At the foot of a forklift's inner mast, each rail needs a solid piece on its back to carry a guide roller and a slide pad. Both run inside the outer mast's channel.

Datum: the inner face of the channel's front flange, the rail's back and the rail's foot. The rear flange's face is at 176 and the channel's web is 98 from the rail's back. The rail covers the first 98 of the depth.

- **Roller:** axis at 126, 65 up. It sits on a welded stub with a 25 mm root, 15 long; the stub stands 44 out.
- **Pad:** axis at 30.3, 65 up, on an M10 screw; 47.6 long with its shim.
- **Limit sensor:** in the rear flange, face at 176.5, axis 30 from the rail's back, range 5. At full lift the sensor is 140 above the foot; it must see the piece 10 before that.

The roller pushes back with 9 kN.

The channel and the sensor set most of the shape. The pad and its shim need 47.6 of the 98 mm between rail and web, so the block is 50 thick, which leaves the pad 0.4 of play and the stub 4.

In depth it is 170 mm, 3 clear of each flange. That also brings its rear face to 3.5 from the sensor, inside the 5 mm range, so no separate target is needed. In height it runs from the rail's foot to 150. Its top edge then reaches the sensor's middle 10 mm before the stroke ends.

It laps the rail by 95 mm over its full height, which gives long welds for the roller's 9 kN. All faces are flat and square, so it is sawn from S355 flat bar, drilled 25 for the stub and tapped M10 for the pad.

The model, in OpenSCAD:

```openscad
// Foot block, drawn lying on the rail's back, which is at z = 0.
//
// x is the depth, with the front flange's inner face at 207; y is the height, with the rail's foot at 200.

$fn = 96;

MAST_Y = 195;
UPRIGHT_D = 200;
UPRIGHT_T = 12;
MAST_REAR = MAST_Y + UPRIGHT_D;
RAIL_FOOT = 200;
BLOCK_T = 50;
BLOCK_D = 170;
BLOCK_Y = 210;
FOOT_BLOCK_H = 150;
MAST_ROLLER_D = 100;
FOOT_ROLLER = [MAST_REAR - UPRIGHT_T - MAST_ROLLER_D / 2, RAIL_FOOT + 65];
PAD_D = 60;
PAD_PLAY = 0.3;
FOOT_PAD = [MAST_Y + UPRIGHT_T + PAD_D / 2 + PAD_PLAY, FOOT_ROLLER[1]];
eps = 0.1;

// Through holes along z.
module holes(d, places) {
    for (p = places)
        translate([p[0], p[1], -eps])
            cylinder(d = d, h = BLOCK_T + 2 * eps);
}

difference() {
    translate([BLOCK_Y, RAIL_FOOT, 0])
        cube([BLOCK_D, FOOT_BLOCK_H, BLOCK_T]);
    holes(25, [FOOT_ROLLER]);
    holes(10, [FOOT_PAD]);
}
```
